Design the tail with which a small robot beats time on the floor.

All places are from the motor's output axis, which lies across the robot, 24.8 mm above the floor. A crank carries a pin 2 mm in diameter and 5 mm long, parallel to the axis and 6 mm behind it. At rest the tail points backwards, about 3° below level, and it should meet the floor after 20 to 25° of swing. A battery holder fills the space from 29 mm above the floor upwards. The tail may reach 75 mm behind the axis.

The motor gives 12 N mm at most. A spring lifts the tail again and holds it up with only 1.7 N mm. A stretched rubber cap will soften the blow and adds 3 mm to the length. Two tails a year.

The weak return spring asks for a light tail. A 5 mm square aluminium tube with 0.5 mm walls weighs 1.1 g and loads the spring with about 0.3 N mm. A solid bar of that size would take 0.8 of the 1.7 N mm.

The tube is 50 mm long, with 6 mm of it in front of the crank pin. With the cap, the tip is 53 mm behind the axis and meets the floor after about 23°. A tube 10 mm shorter would need some 7° more.

Its 5 mm width equals the pin's length, so the pin passes through both walls. The cross hole is 2.1 mm, an easy fit that epoxy can fill. The flat sides also give the epoxy something to hold against twisting.

It is sawn from stock tube, drilled and tumbled. Tumbling takes off the sharp end that would cut the rubber cap.

The model, in CadQuery:

```python
"""Tail stick. Along Z, with the crank pin's hole across X at the origin."""

import cadquery as cq

CRANK_HOLE = 2.1
TAIL_L = 50
TAIL_HEEL = 6
TUBE_W = 5
TUBE_WALL = 0.5
TUBE_R = 1


def tube_solid(grow=0):
    return (
        cq.Workplane("XY", origin=(0, 0, -TAIL_HEEL))
        .rect(TUBE_W + 2 * grow, TUBE_W + 2 * grow)
        .extrude(TAIL_L)
        .edges("|Z")
        .fillet(TUBE_R + grow)
    )


crank_hole = cq.Workplane("YZ").circle(CRANK_HOLE / 2).extrude(TUBE_W, both=True)

result = tube_solid().cut(tube_solid(-TUBE_WALL)).cut(crank_hole)
```
